The front of a recliner's seat frame rides on two upright links, one each side, which raise it by some 5°. Design the lug that hangs from the seat's side rail and takes the link's M8 pivot bolt.

The rail is a 20 mm square steel tube. The pivot is 16.8 mm below its underside. The link's middle plane is 14.4 mm inboard of the rail's inner face, and a spacer collar on its bearing ends 4.8 mm from that face. The bolt's locknut, 15 mm over corners, goes on the outboard side, beneath the rail.

Someone dropping onto the seat's front edge loads each link with 1.6 kN, upward on the lug. 400 a year.

The space between collar and rail is 4.8 mm, so a flat 4.76 mm plate against the rail's inner face fits it, laser-cut and welded on.

The link pushes 12 mm to one side of the plate's middle. That bends the lug with 1,600 x 12 = 19 N·m all the way from the bolt to the rail. Just above the nut the lug is 35 mm wide, so it sees 145 MPa, and mild steel will do. A 3 mm plate would see more than 350 MPa and bend.

The outline widens upward, from 28 mm at its lower edge to 44 mm on the rail, and overlaps the rail by 14 mm for the weld. The 8.2 mm hole has 9 mm of steel below it. The nut clears the rail by about 9 mm.

The part in FreeCAD (millimetres):

```python
"""Seat tab, the lug under the seat's side rail, in side view: x runs forward along the rail, y up.
The rail's underside is at y = 2, the pivot at x = 359.7, y = -14.8, and the plate's middle at z = 0."""

import math
import FreeCAD as App
import Part
from FreeCAD import Vector

T5 = 4.76


def polar(centre, radius, angle):
    return centre[0] + radius * math.cos(math.radians(angle)), centre[1] + radius * math.sin(math.radians(angle))


def bearing_of(a, b):
    return math.degrees(math.atan2(b[1] - a[1], b[0] - a[0]))


def inner(frame, point):
    """x and z in a side-view frame's own coordinates."""
    return polar((0, 0), math.dist(frame[0], point), bearing_of(frame[0], point) - frame[1])


SEAT = ((240, 371), 3)
SEAT_LIFT = (600, 375)
SEAT_UNDER = 2


def corners_of(line):
    """For each corner of a closed, counter-clockwise outline: centre, signed radius, first and last direction of its normal."""
    out = []
    for a, b, c in zip(line[-1:] + line[:-1], line, line[1:] + line[:1]):
        start = bearing_of(a, b) - 90
        turn = (bearing_of(b, c) - bearing_of(a, b) + 180) % 360 - 180
        radius = math.copysign(b[2], turn)
        out.append((polar(b, -radius / math.cos(math.radians(turn / 2)), start + turn / 2), radius, start, start + turn))
    return out


def outline(line):
    """A polygon with rounded corners (x, y, radius)."""
    arcs = [[Vector(*polar(c, r, a), 0) for a in (a0, (a0 + a1) / 2, a1)] for c, r, a0, a1 in corners_of(line)]
    edges = []
    for arc, following in zip(arcs, arcs[1:] + arcs[:1]):
        edges.append(Part.Arc(*arc).toShape())
        edges.append(Part.LineSegment(arc[2], following[0]).toShape())
    return Part.Face(Part.Wire(edges))


def plate(shape, thickness, holes=()):
    """A flat piece about z = 0. holes: (centre, diameter)."""
    part = shape.translated(Vector(0, 0, -thickness / 2)).extrude(Vector(0, 0, thickness))
    for centre, diameter in holes:
        part = part.cut(Part.makeCylinder(diameter / 2, thickness + 2, Vector(*centre, -thickness / 2 - 1)))
    return part


s, h = inner(SEAT, SEAT_LIFT)

result = plate(outline([(s - 14, h - 13, 12), (s + 14, h - 13, 12), (s + 22, SEAT_UNDER + 14, 2), (s - 22, SEAT_UNDER + 14, 2)]), T5, [((s, h), 8.2)])
Part.show(result)
```
